Two small air pumps ride on a hopping robot, one on each side of its deck. One piece must carry both and let either be replaced.

Datum: the rear of two M2 deck holes, on the deck's top face; X forward, Y left, Z up, in mm.

1. Deck holes at X 0 and X 5 on the centre line. The deck ends at Y ±20 and is 2.5 thick.
2. Pump heads: 11 wide, 18 high, from X -4.5 to 9.5, centred at Y ±28, Z 9. Each has a narrower motor behind it and air nozzles in front.
3. A battery fills the space ahead of X 8.5, within Y ±18.5. Under it, screw heads 3.8 wide stand on the deck; the nearest two are centred at X 10, Y ±15.
4. Leg parts swing below Z -5 outside the deck.
5. Each pump weighs 10 g and sees landings of 6 g, so 0.6 N. It also vibrates at about 155 Hz and must not creep out.
6. Dry rooms, 15 to 30 °C; 5 pieces a year.

Two pump heads must be gripped firmly, yet come out again. I print one PETG cross bridge with a slit clamp at each end. It is built standing on its rear face, so the layers run round the clamps and closing them does not pull layers apart. Only the round ears need support.

Each seat is 11.1 × 18.4 mm. The jaws can spring across the width, so 0.1 mm of play is enough there. They cannot spring in height, which gets 0.4 mm. The walls are 1.8 mm, and an M2 screw closes the 0.8 mm slit. The rear mouths are chamfered, because the pumps slide in from behind.

Both ear screws lie on one line and enter from the right. The left one is tightened first, with a straight key through the right ear's empty hole.

The bar is 4 mm thick and 12.5 mm long, and stops at X 8, 0.1 mm short of the nearest screw heads and 0.5 mm short of the battery. That 0.1 mm is too little: those screws can sit 0.2 mm off centre in their 2.4 mm holes, and the bar has play on its own screws too. Before it is printed, the bar's front edge must get a notch 0.5 mm deep and 6 mm wide at Y ±15, which makes the gap 0.6 mm. The two deck screws' heads are sunk into it.

CAD program (build123d, mm):

```python
"""Pump bridge. Cross bridge with a slit clamp at each end; the screw through the ears draws it onto the pump's head.

Drawn in the frame of the robot's body: the brief's datum lies at X 5, Y 0, Z 8 here.
"""

from collections import namedtuple
from build123d import *

Screw = namedtuple("Screw", "d pitch head key flats nut lock hole")
M2 = Screw(2, 0.4, 3.8, 1.5, 4, 1.6, 2.2, 2.4)
POCKET_PLAY, POCKET_DEPTH = 0.1, 1.5  # the nuts are drawn into these pockets, which keep them from turning
HEAD_PLAY = 0.3
LEAD_IN = 0.3
PLATE_LOW, PLATE_T = 5.5, 2.5
DECK = PLATE_LOW + PLATE_T
GRID = 5
PUMP_Y = 28
PUMP_Z = 17
HEAD_W, HEAD_H, HEAD_R = 11, 18, 1.5
BRIDGE_X, BRIDGE_L, BRIDGE_T, CLAMP_L = 0.5, 12.5, 4, 13.5
BRIDGE_HOLES, BRIDGE_FLOOR = [(GRID, 0), (2 * GRID, 0)], 1.8  # heads sunk
CLAMP_WALL, CLAMP_FLOOR, CLAMP_SLIT = 1.8, 2.5, 0.8
CLAMP_PLAY, CLAMP_HEADROOM = 0.1, 0.4  # the jaws spring open across, but not in height
EAR_T, EAR_TOP, EAR_SCREW_Z = 2.8, 34.2, 30.5
EAR_X = BRIDGE_X + CLAMP_L / 2
EAR_SEAT = CLAMP_SLIT / 2 + EAR_T - POCKET_DEPTH
ON_FLOOR = (Align.CENTER, Align.CENTER, Align.MIN)


def side_plane(y):
    """A sketch plane at that Y, with the body's X and Z as its axes."""
    return Plane.XZ.offset(-y)


def nut_pocket(size, turn=0):
    with BuildSketch() as pocket:
        RegularPolygon((size.flats + POCKET_PLAY) / 2, 6, major_radius=False, rotation=turn)
    return pocket.sketch


seat_w, seat_h = HEAD_W + CLAMP_PLAY, HEAD_H + CLAMP_HEADROOM
ear_r = CLAMP_L / 2
pumps = [(side * PUMP_Y, PUMP_Z + CLAMP_HEADROOM / 2) for side in (-1, 1)]
with BuildSketch() as clamps:
    with Locations([(y, z + (CLAMP_WALL - CLAMP_FLOOR) / 2) for y, z in pumps]):
        RectangleRounded(seat_w + 2 * CLAMP_WALL, seat_h + CLAMP_WALL + CLAMP_FLOOR, HEAD_R + 0.5)
with BuildPart() as bridge:
    with BuildSketch(Plane.YZ.offset(BRIDGE_X)) as outline:
        add(clamps.sketch)
        with Locations((0, DECK)):
            Rectangle(2 * PUMP_Y, BRIDGE_T, align=(Align.CENTER, Align.MIN))
        fillet([v for v in outline.vertices() if abs(v.Y - DECK - BRIDGE_T) < 0.01], 1.5)
    extrude(amount=BRIDGE_L)
    with BuildSketch(Plane.YZ.offset(BRIDGE_X)):
        add(clamps.sketch)
    extrude(amount=CLAMP_L)
    with BuildSketch(side_plane(-PUMP_Y), side_plane(PUMP_Y)):
        with Locations((EAR_X, EAR_TOP - ear_r)):
            Circle(ear_r)
            Rectangle(CLAMP_L, ear_r, align=(Align.CENTER, Align.MAX))
    extrude(amount=CLAMP_SLIT / 2 + EAR_T, both=True)
    with BuildSketch(Plane.YZ.offset(BRIDGE_X)):
        with Locations(pumps):
            RectangleRounded(seat_w, seat_h, HEAD_R)
    extrude(amount=CLAMP_L, mode=Mode.SUBTRACT)
    chamfer([edge for seat in bridge.faces().sort_by(Axis.X)[0].inner_wires() for edge in seat.edges()], LEAD_IN)
    with Locations([(EAR_X, y, z) for y, z in pumps]):
        Box(CLAMP_L, CLAMP_SLIT, EAR_TOP, align=ON_FLOOR, mode=Mode.SUBTRACT)
    for side in (-1, 1):
        ear = Plane((EAR_X, side * PUMP_Y, EAR_SCREW_Z), x_dir=(1, 0, 0), z_dir=(0, -1, 0))
        with BuildSketch(ear):
            Circle(M2.hole / 2)
        extrude(amount=2 * EAR_T, both=True, mode=Mode.SUBTRACT)
        with BuildSketch(ear.offset(EAR_SEAT)):
            Circle((M2.head + HEAD_PLAY) / 2)
        extrude(amount=POCKET_DEPTH, mode=Mode.SUBTRACT)
        with BuildSketch(ear.offset(-EAR_SEAT)):
            add(nut_pocket(M2))
        extrude(amount=-POCKET_DEPTH, mode=Mode.SUBTRACT)
    with Locations([(x, y, DECK + BRIDGE_T) for x, y in BRIDGE_HOLES]):
        CounterBoreHole(M2.hole / 2, (M2.head + HEAD_PLAY) / 2, BRIDGE_T - BRIDGE_FLOOR, BRIDGE_T)

result = bridge.part
```
